Four keys on the back of a toy robot's controller let pupils switch it on and choose programs. The case wall is 2.4 mm thick with four round holes, 5.4 mm across and 10.2 mm apart in a row; the wall's inside face is the datum. Under each hole stands a switch with a 3.5 mm button, its top 2.1 mm below the datum. One is a latching power switch that has to be pushed further than the others. A display on one side and sockets on the other leave 5 mm either side of the row. The keys mustn't fall out or rattle, nor press a switch at rest. 20,000 sets of four keys are made a year.

Four loose buttons could be lost in assembly, so all four keys stand on one mat, moulded in silicone. It needs no fastening: the mat is wider than the holes and is trapped between the wall and the switches.

The mat is 7 × 37.4 mm and 1.2 mm thick, which clears the display and the sockets by 1.5 mm a side. It is soft enough to bend between keys.

Each key is 4.9 mm across at its top and 5.0 at its root, so it has 0.2 mm a side in the hole. It stands 2.4 mm outside the wall. Pushed flush, it moves the switch by 2.4 − 0.3 = 2.1 mm, which is there for the latching one. The 0.3 mm is the gap left over each switch by a 3.2 mm nub under the key, so nothing is pressed at rest.

The top edges are rounded by 0.8 mm for fingers.

The model, in CadQuery:

```python
"""Keypad."""

import math
import cadquery as cq

FINE_DRAFT = 0.6


def post(x, y, root, tip, d, draft=FINE_DRAFT):
    """A round boss or core hole along z, d across at its tip and wider at its root."""
    wider = abs(tip - root) * math.tan(math.radians(draft))
    return (
        cq.Workplane("XZ")
        .polyline([(0, root), (d / 2 + wider, root), (d / 2, tip), (0, tip)])
        .close()
        .revolve(360, (0, 0, 0), (0, 1, 0))
        .translate((x, y, 0))
    )


BOX_BACK = 24
BOX_WALL = 2.4
MAIN_BOARD_Z = 8.4
MAIN_THICK = 1.6
MAIN_TOP = MAIN_BOARD_Z + MAIN_THICK
KEYS, KEY_D, KEY_SWITCH_HIGH = [(6.5, 161.5 + 10.2 * k) for k in range(4)], 5, 9.5


def make_keypad():
    """Four keys on one mat, with 0.3 of play over the switches. They stand out far enough to latch the power switch.

    z points out of the case; the wall's inside face lies on z = 21.6.
    """
    under, (x, low), (_, high) = BOX_BACK - BOX_WALL, KEYS[0], KEYS[-1]
    mat = cq.Sketch().rect(7, high - low + 6.8).vertices().fillet(1)
    keypad = (
        cq.Workplane("XY", origin=(x, (low + high) / 2, under - 1.2))
        .placeSketch(mat)
        .extrude(1.2, taper=FINE_DRAFT)
    )
    for key in KEYS:
        keypad = keypad.union(post(*key, under - 0.1, BOX_BACK + 2.4, KEY_D - 0.1))
        keypad = keypad.union(post(*key, under - 1, MAIN_TOP + KEY_SWITCH_HIGH + 0.3, 3.2))
    return keypad.faces(">Z").edges().fillet(0.8)


result = make_keypad()
```
